- Purpose: hold a fender roller at the front right corner of a scrubber's steel brush deck, so that the side skirt does not scrape along walls.
- Datum: the corner where the deck's front wall meets the inner face of its right end plate. That plate is 5 mm thick and runs on 19 mm ahead of the front wall.
- Roller: 60 mm across, 20 mm high, upright axis 56 mm ahead and 20 mm outward. It turns on a 21 mm sleeve for an M8 screw, whose lower end rests 40 mm above the front wall's bottom edge.
- The skirt's steel backing begins 35 mm outward; its top edge is 14 mm below the sleeve's end.
- Load: 270 N inward on the roller when the machine turns against a wall.
- Wet and gritty. 400 a year.

The roller stands out past the end plate, so its support has to reach round that plate's front edge. A flat bracket does this: 6 mm S235, cut by laser, lying level under the roller. It is welded to the front wall over 30 mm and along the end plate's inner face, then coated with the deck. A 0.5 mm gap clears the plate's edge.

The roller's axis is 36.5 mm ahead of the neck, so 270 N bends it with 9.9 N m. The neck is about 20 mm wide, which gives 25 MPa in bending. The load acts at the roller's mid-height, 13.5 mm above the middle of the plate, so it also twists the neck with 3.6 N m, which adds about 18 MPa in shear. Together that is about 40 MPa at most, against a yield of 235 MPa.

The M8 hole is tapped, and a nut tightened against the bracket from below locks the screw, so that it does not work loose as the roller turns. At least 9 mm of steel surrounds the thread. The outer corners are rounded by 12 mm and stay 2 mm inside the skirt's plane.

The part in FreeCAD (millimetres):

```python
"""Roller lug. X points ahead, Y to the machine's left, Z up. The brief's datum corner is at X 479, Y -262; the front wall's bottom edge is at Z 62."""

import FreeCAD as App
import Part
from FreeCAD import Vector

PLATE_T = 6
DECK_FRONT = 479
DECK_Y = 262
CORNER_ROLLER = (535, -282)

Z = Vector(0, 0, 1)
# corners (u, v) or (u, v, radius)
outline = [(DECK_FRONT, -DECK_Y), (DECK_FRONT, -232), (549, -268, 12), (549, -295, 12), (518, -295, 12), (498.5, -275), (498.5, -DECK_Y)]
start = 96
end = 102

points = [Vector(p[0], p[1], start) for p in outline]
part = Part.Face(Part.makePolygon(points + points[:1])).extrude(Z * (end - start))

# the upright edges at the rounded corners
middles = [Vector(p[0], p[1], (start + end) / 2) for p in outline if len(p) > 2]
corners = [e for e in part.Edges if any(e.CenterOfMass.distanceToPoint(m) < 1e-3 for m in middles)]
part = part.makeFillet(12, corners)

# tap hole for the corner roller
hole = Part.makeCylinder(8 / 2, PLATE_T, Vector(*CORNER_ROLLER, 102), -Z)

result = part.cut(hole)
Part.show(result)
```
